One piece has to hold a robot finger's motor, lead screw and sliding nut parallel. Origin: the screw's axis at the level of the motor's face; z toward the finger, y to the back of the hand.

- Motor: 12 mm across, axis at y 10, standing on z 0. Pilot 4 mm, two M1.6 threads 8.5 mm apart in x.
- Nut rod: 6.46 mm across. Its foot moves from z 0.24 to 18.9. A 2 mm pin at x 3.05, z 21.7, along y, keeps it from turning.
- Thrust bearing: 3 × 8 × 3.5 mm, pushed toward +z with 94 N; its upper face is at z -0.6.
- Gear cover from below: 11.4 mm pocket round the screw, flange at z -4.7, M1.6 screws at (±4.9, 5).
- Frame: a pocket 13.1 mm wide with its floor at y 16.5, M2 screws at x ±3.2, z -2.3.
- The knuckle starts at z 31.5.

4,000 a year.

Rod, bearing and gear cover must share one axis, so a single piece of 6061-T6 carries all three fits. It is milled, reamed and anodised.

A block 13 mm wide and 4.7 mm thick bears the motor and fits the frame's pocket. From it rises a column 31.5 mm high with a 6.5 mm bore. With the rod fully out, 12.6 mm of it is still guided, about twice its diameter. The column's back is flat at y 3.8 and passes the motor by 0.2 mm.

The bearing's seat is reamed to 8.03 mm from below. The shoulder where it meets the smaller bore has 17 mm², so 94 N presses it with under 6 MPa.

Round that seat a pilot of 11.36 mm, 0.8 mm high, centres the gear cover. The motor's screws sink into the block from below, so that their heads stay out of the gears. The pin's hole is reamed to 1.98 mm for a press fit.

The part in FreeCAD (millimetres):

```python
"""Drive housing."""

import FreeCAD as App
import Part
from FreeCAD import Vector

UP = Vector(0, 0, 1)
DOWN = Vector(0, 0, -1)
FRONT = Vector(0, -1, 0)
PITCH = {1.6: 0.35, 2: 0.4}  # ISO coarse threads
CLEAR = {1.6: 1.8}
PIN = 2
RUN = 0.03
TIGHT = -0.02
LEAD_IN = 0.3  # at the mouth of a fit
DRIVE_COLUMN = 31.5
DRIVE_HIGH = 18.9
MODULE = 0.5
GEAR_TEETH = 20
CENTRES = MODULE * GEAR_TEETH
MOTOR_BOSS = 4
MOTOR_HOLES = 8.5
BLOCK_W, BLOCK_T, BLOCK_BACK = 13, 4.7, 16.5
PILOT_H, PILOT_PLAY = 0.8, 0.04  # under the block, it centres the gear cover on the screw
COLUMN_W, COLUMN_FRONT, COLUMN_BACK, COLUMN_R = 11, -4.3, 3.8, 4
GUIDE_D, SHOULDER_Z = 6.5, -0.6
KEY_FLAT, KEY_FROM = 2, 1.8
COVER_POCKET = 11.4
COVER_SCREW_X = 4.9
BLOCK_SCREW_X = 3.2
BLOCK_SCREW_Z = -2.3
THRUST_OUTSIDE = 8  # F3-8M
PILOT_Z = -BLOCK_T - PILOT_H


def line(x0, y0, x1, y1):
    return Part.makeLine(Vector(x0, y0, 0), Vector(x1, y1, 0))


def arc(x, y, r, start, end):
    return Part.makeCircle(r, Vector(x, y, 0), UP, start, end)


def block_outline():
    half, r = BLOCK_W / 2, 1
    return Part.Face(Part.Wire([
        arc(0, 0, half, 180, 360),
        line(half, 0, half, BLOCK_BACK - r),
        arc(half - r, BLOCK_BACK - r, r, 0, 90),
        line(half - r, BLOCK_BACK, r - half, BLOCK_BACK),
        arc(r - half, BLOCK_BACK - r, r, 90, 180),
        line(-half, BLOCK_BACK - r, -half, 0),
    ]))


def column_outline():
    half, r = COLUMN_W / 2, COLUMN_R
    return Part.Face(Part.Wire([
        line(r - half, COLUMN_FRONT, half - r, COLUMN_FRONT),
        arc(half - r, COLUMN_FRONT + r, r, 270, 360),
        line(half, COLUMN_FRONT + r, half, COLUMN_BACK),
        line(half, COLUMN_BACK, -half, COLUMN_BACK),
        line(-half, COLUMN_BACK, -half, COLUMN_FRONT + r),
        arc(r - half, COLUMN_FRONT + r, r, 180, 270),
    ]))


def bore(d, at, along, depth, mouth=0):
    """A hole, with a countersink or lead-in if it has a mouth."""
    tools = [Part.makeCylinder(d / 2, depth, at, along)]
    if mouth:
        tools.append(Part.makeCone(mouth / 2 + 0.3, d / 2, (mouth - d) / 2 + 0.3, at - along * 0.3, along))
    return tools


def tap(d, at, along, depth):
    """A tap's hole is drilled two pitches deeper than its thread."""
    return bore(d, at, along, depth) + bore(d - PITCH[d], at, along, depth + 2 * PITCH[d])


def under(x, y):
    return Vector(x, y, -BLOCK_T)


KEY_Z = DRIVE_HIGH + KEY_FROM + PIN / 2
KEY_X = KEY_FLAT + PIN / 2 + 0.05
MOTOR_SCREWS = [(side * MOTOR_HOLES / 2, CENTRES) for side in (-1, 1)]
COVER_SCREWS = [(side * COVER_SCREW_X, CENTRES / 2) for side in (-1, 1)]
BLOCK_SCREWS = [(side * BLOCK_SCREW_X, BLOCK_SCREW_Z) for side in (-1, 1)]
MOTOR_SCREW_SEAT = 1.7 - BLOCK_T

block = block_outline().extrude(UP * BLOCK_T).translated(Vector(0, 0, -BLOCK_T))
pilot = Part.makeCylinder((COVER_POCKET - PILOT_PLAY) / 2, PILOT_H, Vector(0, 0, PILOT_Z))
column = column_outline().extrude(UP * DRIVE_COLUMN)
housing = block.fuse(pilot).fuse(column).removeSplitter()

holes = bore(GUIDE_D, Vector(0, 0, DRIVE_COLUMN), DOWN, DRIVE_COLUMN - PILOT_Z, GUIDE_D + 0.3)
holes += bore(THRUST_OUTSIDE + RUN, Vector(0, 0, PILOT_Z), UP, SHOULDER_Z - PILOT_Z, THRUST_OUTSIDE + 2 * LEAD_IN)
holes += bore(MOTOR_BOSS + RUN, under(0, CENTRES), UP, BLOCK_T)
for x, y in MOTOR_SCREWS:
    holes += bore(CLEAR[1.6], under(x, y), UP, BLOCK_T)
    holes += bore(3.2, under(x, y), UP, BLOCK_T + MOTOR_SCREW_SEAT)
for x, y in COVER_SCREWS:
    holes += tap(1.6, under(x, y), UP, BLOCK_T)
for x, z in BLOCK_SCREWS:
    holes += tap(2, Vector(x, BLOCK_BACK, z), FRONT, 4.2)
holes += bore(PIN + TIGHT, Vector(KEY_X, COLUMN_BACK, KEY_Z), FRONT, COLUMN_BACK - COLUMN_FRONT, PIN + LEAD_IN)

for hole in holes:
    housing = housing.cut(hole)

result = housing.removeSplitter()
Part.show(result)
```
